The back of a robot's drive cabinet is open, and so is the strip of floor behind its base. Close both with something one fitter can take off straight backward.

Heights count from the base's underside, depths from the cabinet's front plate, widths from the centreline.
- Side walls: 490 mm apart inside, with lower edges at height 60. Their rear flanges lie at depth 378.5 and have M4 threads at ±232.5, at heights 100, 370, 640 and 905.
- Hood: its rear wall lies in the panel's own plane and has an opening up to height 989.8, with top corners of R31.8 centred at ±215. At the sides the hood's own walls bound it, 493.1 mm apart inside.
- Base: rear edge at depth 198, top at height 30.

A fan keeps the cabinet under slight pressure against foundry dust. The cabinet runs on 220 V, so the panel needs an earth lead of its own. The lead has a service loop and ends on an M5 stud inside the panel, at height 400, 110 mm right of the centreline as seen from the front. No load but handling. 300 a year.

One sheet can close both openings: it hangs down the back, turns forward under the side walls and ends in a lip behind the base. A separate floor would add screws that nobody reaches from behind.

I use 1.5 mm DC01, laser-cut and bent twice on the brake. The two bends stiffen the lower edge, and eight screws hold the sides, so nothing thicker is needed.

The upright part is 492 mm wide and reaches 989 mm, with R31 corners, leaving 0.8 mm at the top and round the corners of the hood's opening, and 0.55 mm at each side. The floor is 488 mm wide. Its top is at 58, 2 mm below the side walls. The rear bend needs that gap: its inside radius of 1.5 mm ends at height 59.5, half a millimetre below the side walls' flanges. With a gap of only half a millimetre it would end at 61, and the flanges' lower corners, at 60, would bite 0.4 mm into it. The lip stands 1 mm behind the base and drops 4 mm below its top, so dust has no straight way in over the base from behind, save through 1 mm at each end of the lip. The gap in the hood's opening is open from behind too, and the slits round floor and lip are open from below and from the sides. In all these places only the fan's pressure, blowing outward, keeps dust out. Nothing hooks, so the panel draws straight back. The holes are 4.5 mm for M4, to allow for bending errors in both pieces. The earth stud isn't in the model; it is welded to the inside before painting, with its thread masked. The fitter draws the panel back within the lead's loop, and then undoes the stud's nut.

The model, in build123d:

```python
"""Rear panel."""

from build123d import *

SHEET, BEND_R = 1.5, 1.5
PLATE_W = 490
PLATE_TOP = 988
PLATE_R = 30
FOOT_T = 30
FOOT_BACK = 198
HALF = PLATE_W / 2
SHELL_BACK = 378.5
SHELL_FLOOR = 60
SHELL_X = HALF + SHEET
REAR_SCREWS = [(side * (SHELL_X - 14), z) for side in (-1, 1) for z in (100, 370, 640, 905)]
CLEAR_4 = 4.5
REAR_TRAY_W = PLATE_W - 2
REAR_FLOOR = SHELL_FLOOR - 3.5  # underside; the rear bend ends 0.5 below the side walls' flanges
REAR_LIP_Y, REAR_LIP_LOW = FOOT_BACK + 1, FOOT_T - 4


def rounded(x0, y0, x1, y1, r):
    with BuildSketch() as sketch:
        with Locations(((x0 + x1) / 2, (y0 + y1) / 2)):
            RectangleRounded(x1 - x0, y1 - y0, r) if r else Rectangle(x1 - x0, y1 - y0)
    return sketch.sketch


def discs(d, *centres):
    with BuildSketch() as sketch:
        with Locations(*(centres or [(0, 0)])):
            Circle(d / 2)
    return sketch.sketch


def layer(outline, z0, z1, mode=Mode.ADD, plane=Plane.XY):
    """The outline, extruded from z0 to z1."""
    extrude(plane.offset(z0) * outline, z1 - z0, dir=plane.z_dir, mode=mode)


def plate_outline(grow=0):
    with BuildSketch() as sketch:
        add(rounded(-HALF - grow, FOOT_T - grow, HALF + grow, PLATE_TOP + grow, 0))
        fillet(sketch.vertices().group_by(Axis.Y)[-1], PLATE_R + grow)
    return sketch.sketch


def strip(points, radius, t=SHEET):
    """The section of a bent sheet with square bends: its middle line through points, and the bends' inside radius."""
    with BuildSketch() as sketch:
        with BuildLine() as middle:
            FilletPolyline(*points, radius=radius + t / 2)
        trace(middle.wire(), line_width=t)
    return sketch.sketch


def rear_panel_outline():
    """The upright part at its full width, down to 6 mm above its bend."""
    with BuildSketch() as sketch:
        add(plate_outline(SHEET - 0.5))
        add(rounded(-PLATE_W, 0, PLATE_W, REAR_FLOOR + SHEET + BEND_R + 6, 0), mode=Mode.SUBTRACT)
        add(discs(CLEAR_4, *REAR_SCREWS), mode=Mode.SUBTRACT)
    return sketch.sketch


y, floor, lip = SHELL_BACK + SHEET / 2, REAR_FLOOR + SHEET / 2, REAR_LIP_Y + SHEET / 2
with BuildPart() as panel:
    layer(rear_panel_outline(), -SHELL_BACK - SHEET, -SHELL_BACK, plane=Plane.XZ)
    layer(strip([(y, floor + 20), (y, floor), (lip, floor), (lip, REAR_LIP_LOW)], BEND_R), -REAR_TRAY_W / 2, REAR_TRAY_W / 2, plane=Plane.YZ)

result = panel.part
```
